Where a servo motor's 5.5 mm encoder cable enters its plastic cap, we need a seal that also eases the cable's bend.

Measure along the cable from the cap's outer wall. Going in, the cap has a 7.1 mm hole, 1.8 mm deep, which ends on a shoulder with a 5.6 mm hole for the cable. The cable's centre line runs 4.5 mm above the motor's top face, and nothing may rub on that face. Outside there is free room along the cable.

Pull on the cable is taken elsewhere. Expect oil mist, water jets (IP65) and a housing at up to 95 C. The part will be bonded into the cap with sealant. One a motor, 20,000 a year.

Oil mist and a soft fit on the jacket point to nitrile rubber, compression-moulded as one small bush.

- The bore is 5.3 mm, so it squeezes the 5.5 mm jacket by 0.2 mm.
- The stem is 7.04 mm in the 7.1 mm hole, which leaves a film of sealant 0.03 mm thick. It is 1.8 mm long and ends on the shoulder, with a small taper at the tip to start it.
- A collar 8.6 mm wide covers the hole's edge by 0.75 mm all round and stops the bush at the right depth. Its 4.3 mm radius keeps it 0.2 mm above the motor's face.
- From the collar the outside tapers to a 0.9 mm wall, 2 mm out from the cap. The rubber gets softer along the cable, so the jacket doesn't bend over a hard edge.

CAD program (FreeCAD, mm):

```python
"""Encoder grommet."""

import FreeCAD as App
import Part
from FreeCAD import Vector

GLUE = 0.03
GROMMET_WALL = 0.9
CABLE_SQUEEZE = 0.2
ENCODER_CAP = dict(cable=5.5, collar=8.6, collar_long=2, seat=1.8)


def section(points):
    """A half section of (r, z) points, to revolve about z."""
    corners = [Vector(r, 0, z) for r, z in points]
    return Part.Face(Part.makePolygon(corners + corners[:1]))


cap = ENCODER_CAP

bore = (cap["cable"] - CABLE_SQUEEZE) / 2
stem = bore + GROMMET_WALL - GLUE
bush = section([(bore, -cap["collar_long"]), (bore + GROMMET_WALL, -cap["collar_long"]), (cap["collar"] / 2, -0.5), (cap["collar"] / 2, 0),
                (stem, 0), (stem, cap["seat"] - 0.3), (stem - 0.2, cap["seat"]), (bore, cap["seat"])]).revolve(Vector(0, 0, 0), Vector(0, 0, 1), 360)

result = bush
Part.show(result)
```
